Two of these pieces, one turned by half a turn, enclose a diesel tank in a vehicle's engine bay. They stand on a base plate of at least 230 x 250 under a lid of 228 x 248, with 515 between the two, and the tank must hold at least 23 litres. Seen from the tank's middle, each piece has a port on the side that runs along the 230, 55 right of centre and 45 above the base, for a boss with a 23.6 spigot: one feeds the engine, the other takes a level sensor. The fuel sloshes on rough ground, and the bay is warm and oily. The yearly need is 120.

One sheet, one bend: each piece is an L, and the pair makes a tank of 220 x 240 outside. That leaves at least 5 of base and 4 of lid all round as ledges for fillet welds, and holds 21.4 × 23.4 × 51.5 cm = 25.8 litres.

I use 3 mm S235, which welds tight without burning through. A full tank presses with only 4.3 kPa at the floor, about 13 MPa of bending in the wider side, so sloshing has ample reserve.

The two free edges stop 3 short of the outside corner. The pieces then meet edge to edge and leave an open groove for the corner weld, with no preparation. The bend has an inside radius of 3. The port is a 24 mm laser-cut hole at the same place in both, so one blank serves for feed and sensor.

CAD program (CadQuery, mm):

```python
"""Fuel tank wall."""

import cadquery as cq

TANK_T = 3
BOSS = (32, 24)
FUEL_TANK = (220, 240, 515)
FUEL_PORT = -55


def make_tank_wall(size, port_x, hole):
    """Two of these, each with a long and a short side, close a tank all round."""
    width, length, height = size
    x, y, radius = width / 2, length / 2, 3
    return (
        cq.Workplane("XY")
        .polyline([
            (TANK_T - x, -y),
            (x, -y),
            (x, y - TANK_T),
            (x - TANK_T, y - TANK_T),
            (x - TANK_T, TANK_T - y),
            (TANK_T - x, TANK_T - y),
        ])
        .close()
        .extrude(height)
        .edges(cq.selectors.NearestToPointSelector((x, -y, height / 2)))
        .fillet(radius + TANK_T)
        .edges(cq.selectors.NearestToPointSelector((x - TANK_T, TANK_T - y, height / 2)))
        .fillet(radius)
        .copyWorkplane(cq.Workplane("XZ", origin=(port_x, -y, 45)))
        .circle(hole / 2)
        .cutBlind(-TANK_T)
    )


result = make_tank_wall(FUEL_TANK, FUEL_PORT, BOSS[1])
```
